Behind the motor tube of a small linear actuator comes a short housing that carries the rear end and gives the motor's leads room. Distances are from its front face, which is tightened on the tube.

The tube is 34.8 mm outside at the joint. Its 33.17 mm pilot is 3 mm long, its M33 × 0.75 thread runs from 4.5 to 8.5 mm, and it ends there. Joint preload is 3.6 kN. Later a 30 mm stator passes through from the rear.

The rear face is at 16 mm. A bearing bracket enters it with a 33.17 mm spigot, 2.5 mm long, and a 26.4 mm hub, 7 mm long; 1.1 mm leads run round the hub. The bracket's rim is 40 mm round with six 2.5 mm radius lobes on a 42 mm circle. An M2.5 screw in each reaches 4.5 mm in. A 1.5 mm spring pin is pressed in 2.5 mm deep, 18.3 mm out, at 90° from one lobe and so midway between two others. The pull is 500 N. Yearly need: 1,000.

A short ring with a thread in it is lathe work: 6061-T6 tube, turned, with the lobes milled.

Inside there are only two diameters. A 33.2 mm register centres the tube, 5 mm of M33 thread holds it, and the same 33.2 mm then runs out to the rear face and centres the bracket. Keeping that bore open leaves (33.2 − 26.4) / 2 = 3.4 mm round the hub, three times a lead's thickness, and the stator passes freely.

Outside, a 45° cone opens from the tube's 34.8 mm to the lobed rim. It reaches the lobe tips 6.6 mm from the front, and the screw holes end at 9 mm, so every thread lies in full metal. The holes are tapped 5.5 mm deep for 4.5 mm of screw. The 500 N pull is 83 N a screw.

The pin hole fixes the bracket's angle on this housing. The thread may stop the housing at any angle on the tube, so the stator is turned until its leads meet the bracket's openings, and only then glued.

The model, in CadQuery:

```python
"""Rear housing. Gives the motor leads room to spread round the bracket's hub."""

import math
import cadquery as cq

LEAD_IN = 0.3
BODY_D = 40
LOBES = 6
SCREW_CIRCLE = 42
LOBE_R = 2.5
LOBE_BLEND = 3
BLANK_D = 47.6  # turned before the lobes are milled
SEAM_BREAK = 0.2
CAP_SCREW = dict(d=2.5, pitch=0.45, head=4.5, key=2)  # ISO 4762 M2.5
LOBE_TAP_DEPTH = 5.5
PIN_D = 1.5
PIN_L = 5
PIN_RADIUS = 18.3
HOUSING_PIN_ANGLE = 90
NECK_D = 34.8
REAR_HOUSING_L, REAR_NECK_L = 16, 0.5
JOINT_D = 33
REGISTER_D = 33.2  # the bore that centres the tube in front and the bracket behind
SOCKET_PILOT_L, SOCKET_L = 3.5, 8.5


def polar(radius, angle):
    return radius * math.cos(math.radians(angle)), radius * math.sin(math.radians(angle))


def turned(corners):
    """A solid turned about Z. A corner is (diameter, z)."""
    points = [(d / 2, z) for d, z in corners]
    return cq.Workplane("XZ").polyline(points).close().revolve(360, (0, 0), (0, 1))


def lobed_outline():
    body_r, lobe_at = BODY_D / 2, SCREW_CIRCLE / 2
    # centre of the blend between the body and a lobe, as seen from the lobe's own axis
    blend_at, reach = body_r + LOBE_BLEND, LOBE_R + LOBE_BLEND
    root = math.degrees(math.acos((lobe_at**2 + blend_at**2 - reach**2) / (2 * lobe_at * blend_at)))
    blend_x, blend_y = polar(blend_at, root)
    # where the blend runs into the lobe
    x = lobe_at + (blend_x - lobe_at) * LOBE_R / reach
    y = blend_y * LOBE_R / reach
    flank_r, flank = math.hypot(x, y), math.degrees(math.atan2(y, x))

    outline = cq.Workplane("XY").moveTo(*polar(body_r, root))
    step = 360 / LOBES
    for k in range(1, LOBES + 1):
        angle = k * step
        outline = (
            outline
            .threePointArc(polar(body_r, angle - step / 2), polar(body_r, angle - root))
            .tangentArcPoint(polar(flank_r, angle - flank), relative=False)
            .threePointArc(polar(lobe_at + LOBE_R, angle), polar(flank_r, angle + flank))
            .tangentArcPoint(polar(body_r, angle + root), relative=False)
        )
    return outline.close()


def blind_hole(d, depth, tap=None):
    """A drilled hole down from z = 0, with its 118 degree point. A tapped one is d wide to depth, and its core goes two pitches on."""
    core, bottom = (d - tap, depth + 2 * tap) if tap else (d, depth)
    thread = [(d, 0), (d, -depth), (core, -depth)] if tap else [(d, 0)]
    return turned([(0, 0), *thread, (core, -bottom), (0, -bottom - 0.3 * core)])


LOBE_SPOTS = [polar(SCREW_CIRCLE / 2, k * 360 / LOBES) for k in range(LOBES)]
HOUSING_PIN_SPOT = polar(PIN_RADIUS, HOUSING_PIN_ANGLE)
REAR_HOUSING_OUTSIDE = [
    (0, 0), (NECK_D, 0), (NECK_D, REAR_NECK_L),
    (BLANK_D, REAR_NECK_L + (BLANK_D - NECK_D) / 2), (BLANK_D, REAR_HOUSING_L), (0, REAR_HOUSING_L),
]
REAR_HOUSING_INSIDE = [
    (0, REAR_HOUSING_L), (REGISTER_D + 2 * LEAD_IN, REAR_HOUSING_L), (REGISTER_D, REAR_HOUSING_L - LEAD_IN),
    (REGISTER_D, SOCKET_L), (JOINT_D, SOCKET_L),
    (JOINT_D, SOCKET_PILOT_L), (REGISTER_D, SOCKET_PILOT_L),
    (REGISTER_D, LEAD_IN), (REGISTER_D + 2 * LEAD_IN, 0), (0, 0),
]

tapped = blind_hole(CAP_SCREW["d"], LOBE_TAP_DEPTH, CAP_SCREW["pitch"])
pinned = blind_hole(PIN_D, PIN_L / 2)

housing = (
    lobed_outline()
    .extrude(REAR_HOUSING_L)
    .intersect(turned(REAR_HOUSING_OUTSIDE))
    .faces(">Z").edges().chamfer(SEAM_BREAK)
    .cut(turned(REAR_HOUSING_INSIDE))
)
for x, y in LOBE_SPOTS:
    housing = housing.cut(tapped.translate((x, y, REAR_HOUSING_L)))
housing = housing.cut(pinned.translate((*HOUSING_PIN_SPOT, REAR_HOUSING_L)))

result = housing
```
